The middle of a garden cart's wheel holds the axle's end and its fixings. A cover keeps mud out and hides them. Depths count inward from the wheel's outer face.

- Recess in the wheel: 67 mm across at the face and 66.8 mm at the pockets, with eight evenly spaced ribs at 13.5 mm depth that a cover can stand on.
- Four pockets in the recess wall, evenly spaced, each midway between two ribs, 11.5 mm wide and 1 mm deep. Their outer edges slope at 45 degrees and lie about 10 mm deep.
- The axle's end reaches to 4.5 mm below the face.
- A notch in the recess's edge, 6 mm wide and 17.5 mm deep, admits a screwdriver.
- The cover goes on by hand without tools, survives knocks and gravel, and can be pried off to change a wheel.
- Sun and frost. 60,000 a year.

Fitted by hand and removable means a snap fit, and PP bends often without cracking. The cover is one moulding, in a UV-stabilised impact copolymer, as plain PP turns brittle in frost.

A 2 mm dome rises 6.5 mm above the wheel's face. It flows into a skirt 66.4 mm across that stands on the wheel's ribs, so a knock on the dome goes into the wheel and not into the catches.

A full ring of barbs would be too stiff to push in. Instead, 1.5 mm slits free four tabs, 10 mm wide and 12 mm long. Each has a 0.9 mm barb that hooks about 0.7 mm behind the pocket's edge. Bending a tab by that much strains it about 2%.

The barb's front is shallow, for easy fitting. Its back slopes at 45 degrees, so a screwdriver in the notch can lift the cover out. I estimate 34 N to fit and 77 N to remove, both to be tested.

The part in CadQuery (millimetres):

```python
"""Wheel cover. A dome whose skirt stands on the wheel's ribs. Slit tabs with 45 degree backs snap into the wheel's catches.

Z counts outward from the cart's middle. The wheel's outer face lies at TYRE_OUT.
"""

import math
import cadquery as cq

DRAFT = 0.6
TYRE_OUT = 243.5
RIM_R = 72
WHEEL_RIBS = 8
COVER_R, COVER_IN, COVER_TOP = 33.2, 230, 250
TABS, TAB_W, TAB_ROOT, SLIT, BARB, BARB_AT = 4, 10, 242, 1.5, 0.9, 233


def slope(height, angle=DRAFT):
    """What a drafted wall leans over that height."""
    return abs(height) * math.tan(math.radians(angle))


def rib(start, end, y, tip, root, thick):
    """A drafted rib along X from start to end, that thick at the height of its tip."""
    foot = thick / 2 + slope(root - tip)
    return (
        cq.Workplane("YZ", origin=(start, y, 0))
        .polyline([(-thick / 2, tip), (thick / 2, tip), (foot, root), (-foot, root)])
        .close()
        .extrude(end - start)
    )


def dome_middle(top, edge):
    """The middle of the arc that leaves the axis level at the top and ends at the edge."""
    half = math.atan2(top - edge[1], edge[0])
    radius = edge[0] / math.sin(2 * half)
    return radius * math.sin(half), top - radius * (1 - math.cos(half))


barb = (
    cq.Workplane("XZ")
    .polyline([
        (COVER_R - 0.1, COVER_IN),
        (COVER_R + BARB, BARB_AT - 0.6),
        (COVER_R + BARB, BARB_AT),
        (COVER_R - 0.1, BARB_AT + BARB + 0.1),
    ])
    .close()
    .revolve(360, (0, 0, 0), (0, 1, 0))
    .intersect(rib(0, RIM_R, 0, TAB_ROOT, COVER_IN, TAB_W + SLIT))
)

inner = (COVER_R - 1.8, TYRE_OUT - 1.2)
outer = (COVER_R - slope(TYRE_OUT - BARB_AT), TYRE_OUT)
cover = (
    cq.Workplane("XZ")
    .moveTo(0, COVER_TOP - 2)
    .threePointArc(dome_middle(COVER_TOP - 2, inner), inner)
    .lineTo(COVER_R - 1.5, COVER_IN)
    .lineTo(COVER_R - 0.1, COVER_IN)
    .lineTo(COVER_R, BARB_AT)
    .lineTo(*outer)
    .threePointArc(dome_middle(COVER_TOP, outer), (0, COVER_TOP))
    .close()
    .revolve(360, (0, 0, 0), (0, 1, 0))
)

for i in range(TABS):
    angle = 180 / WHEEL_RIBS + i * 360 / TABS
    cover = cover.union(barb.rotate((0, 0, 0), (0, 0, 1), angle))
    for y in (-(TAB_W + SLIT) / 2, (TAB_W + SLIT) / 2):
        slit = rib(COVER_R - 4, COVER_R + 4, y, TAB_ROOT, COVER_IN, SLIT)
        cover = cover.cut(slit.rotate((0, 0, 0), (0, 0, 1), angle))

result = cover
```
